The nose camera of a toy drone looks out through a round hole that needs a neat surround, with the lens set back from knocks. Depths count backward from the surround's front rim, on the lens axis.
- Hole in the nose: narrowing slightly to 9.64 mm across at 1.4 mm deep, then 9.38 mm down to the wall's flat inner face at 2.2 mm.
- The part goes in from behind and must not fall out forward.
- Camera: a barrel 6.5 mm across with its face at 4.4 mm; the lens opening is 2.6 mm. Do not touch either.
- No load but fitting and handling.
- Indoor and fair-weather use.
- 100,000 pieces a year.

Because it enters from behind, a 10.4 mm flange can bear on the inner face of the nose and stop it from coming out forward. Four small crush ribs grip the 9.38 mm part of the hole, so it stays without glue. Ahead of them the 9.4 mm rim stands at least 0.12 mm clear all round, which gives an even gap at the visible edge.

The front face is dished by 0.4 mm toward a 6.4 mm recess. At 3.1 mm deep a 1.1 mm web closes the recess, except for a 3.0 mm opening that frames the 2.6 mm lens. The back ends at 4.2 mm, 0.2 mm short of the camera.

It is moulded in ABS. The flange is the widest point, so the tool parts there and the part needs no slides.

The part in CadQuery (millimetres):

```python
"""Camera bezel. The rim of the dished front face lies on z = 0."""

import cadquery as cq

WALL = 1.0
EASE = 0.2  # lead-ins, and the inside corners of bores
NOSE_PAD_Y = -39.1
CRUSH = 0.2
BEZEL_Y = -41.3
BEZEL_D = 9.4
BEZEL_RIM = 1.4
BEZEL_DISH = 0.4
BEZEL_FLANGE_D, BEZEL_FLANGE_Z = 10.4, BEZEL_Y - NOSE_PAD_Y  # bears on the inside of the nose
BEZEL_BORE, BEZEL_DEPTH, BEZEL_WEB, LENS_D = 6.4, 3.1, 1.1, 3.0


def turned(profile):
    """A body of revolution about an upright axis, from (radius, height) corners; a third number chamfers the corner."""
    points = [corner[:2] for corner in profile]
    section = cq.Sketch().polygon(points + points[:1])
    for corner in profile:
        if any(corner[2:]):
            nearest = cq.selectors.NearestToPointSelector((corner[0], corner[1], 0))
            section = section.reset().vertices(nearest).chamfer(corner[2])
    return cq.Workplane("XZ").placeSketch(section.reset()).revolve(360, (0, 0, 0), (0, 1, 0))


def crush_ribs(wall, tip, z0, z1, count):
    """V ribs that stand from a round wall to the radius tip. They have a lead-in at z0 and end at z1, below it."""
    rise, lead = tip - wall, 0.4
    sections = [
        cq.Wire.makePolygon(
            [
                cq.Vector(apex, 0, z),
                cq.Vector(apex - 2.5 * rise, 2 * rise, z),
                cq.Vector(apex - 2.5 * rise, -2 * rise, z),
            ],
            close=True,
        )
        for z, apex in ((z0, wall - rise / 2), (z0 - lead, tip), (z1, tip))
    ]
    ridge = cq.Workplane(obj=cq.Solid.makeLoft(sections, True))
    return [ridge.rotate((0, 0, 0), (0, 0, 1), 360 * k / count) for k in range(count)]


bore, back = BEZEL_BORE / 2, -BEZEL_DEPTH - BEZEL_WEB
rim, flange = BEZEL_D / 2, BEZEL_FLANGE_D / 2
bezel = turned([
    (bore, -BEZEL_DISH, EASE / 2),
    (rim - 0.3, 0),
    (rim, -0.3),
    (rim, BEZEL_FLANGE_Z),
    (flange, BEZEL_FLANGE_Z),
    (flange, BEZEL_FLANGE_Z - WALL),
    (bore + WALL, BEZEL_FLANGE_Z - WALL, EASE),
    (bore + WALL - 0.4, back),
    (LENS_D / 2, back),
    (LENS_D / 2, -BEZEL_DEPTH),
    (bore - 0.2, -BEZEL_DEPTH, EASE),
])
for rib in crush_ribs(rim, rim + CRUSH / 2, 0.2 - BEZEL_RIM, BEZEL_FLANGE_Z, 4):
    bezel = bezel.union(rib)

result = bezel
```
